- Foot of a resin-cast current transformer, which is cast directly onto it.
- Datum: the centre of the face that carries the resin. The resin's foot covers 170 mm along x and 124 mm along y; the live bar runs along x, 150 mm above.
- Below is a shelf of 3 mm sheet with 9 mm holes at x = ±100, y = ±40 mm. M8 × 12 bolts come up through them, and the underside must lie flat on the shelf.
- A short circuit pushes the bar along y. With its share of the neighbouring links it counts as 373 mm long: 3.3 kN/m × 0.373 m = 1.2 kN.
- On one side the shelf ends at 65 mm from the centre line.
- Damp air.
- Yearly need: 600.

Resin can't be trusted to hold on steel by adhesion alone when 1.2 kN pulls sideways 150 mm above the joint. The plate therefore has four 12 mm holes that widen to 20 mm at the underside. The resin runs in and sets as dovetailed plugs, flush with the bottom, so the base still lies flat.

The plugs stand in two rows 70 mm apart. Each takes 1.2 × 150 / 70 / 2 = 1.3 kN, or about 11 MPa in its 113 mm² neck, which is low for cast epoxy.

The plate is 230 mm long, 60 mm more than the resin. This leaves a 30 mm foot at each end for the threaded holes, clear of the casting. The bolts enter 12 - 3 = 9 mm, so 10 mm of thickness holds their whole thread and nothing sticks out on top.

S235 plate is laser-cut, then drilled, countersunk and tapped in a jig, and zinc-plated against the damp.

The model, in OpenSCAD:

```openscad
// CT base. Its underside is on z = 0; the face that carries the resin, the brief's datum, is on z = 10.

$fn = 96;

eps = 0.01;

function grid(us, vs) = [for (u = us, v = vs) [u, v]];
function both(size, about = 0) = [about - size, about + size];

CT_BODY = [170, 124];
BASE_T = 10;
CT_SCREWS = grid(both(100), both(40));
CT_ANCHORS = grid(both(60), both(35));

module discs(d, spots = [[0, 0]]) {
    for (at = spots)
        translate(at) circle(d = d);
}

module rounded_box(w, h, r) {
    offset(r = r) square([w - 2 * r, h - 2 * r], center = true);
}

// Countersunk holes in a base, which the resin fills.
module anchors(spots, top) {
    for (at = spots)
        translate([at[0], at[1], top])
            rotate_extrude()
                polygon([
                    [0, eps],
                    [12 / 2, eps],
                    [12 / 2, 4 - BASE_T],
                    [20 / 2, -BASE_T],
                    [20 / 2, -BASE_T - eps],
                    [0, -BASE_T - eps]
                ]);
}

module ct_base() {
    difference() {
        linear_extrude(BASE_T)
            difference() {
                rounded_box(230, CT_BODY[1], r = 6);
                discs(8, CT_SCREWS);
            }
        anchors(CT_ANCHORS, BASE_T);
    }
}

ct_base();
```
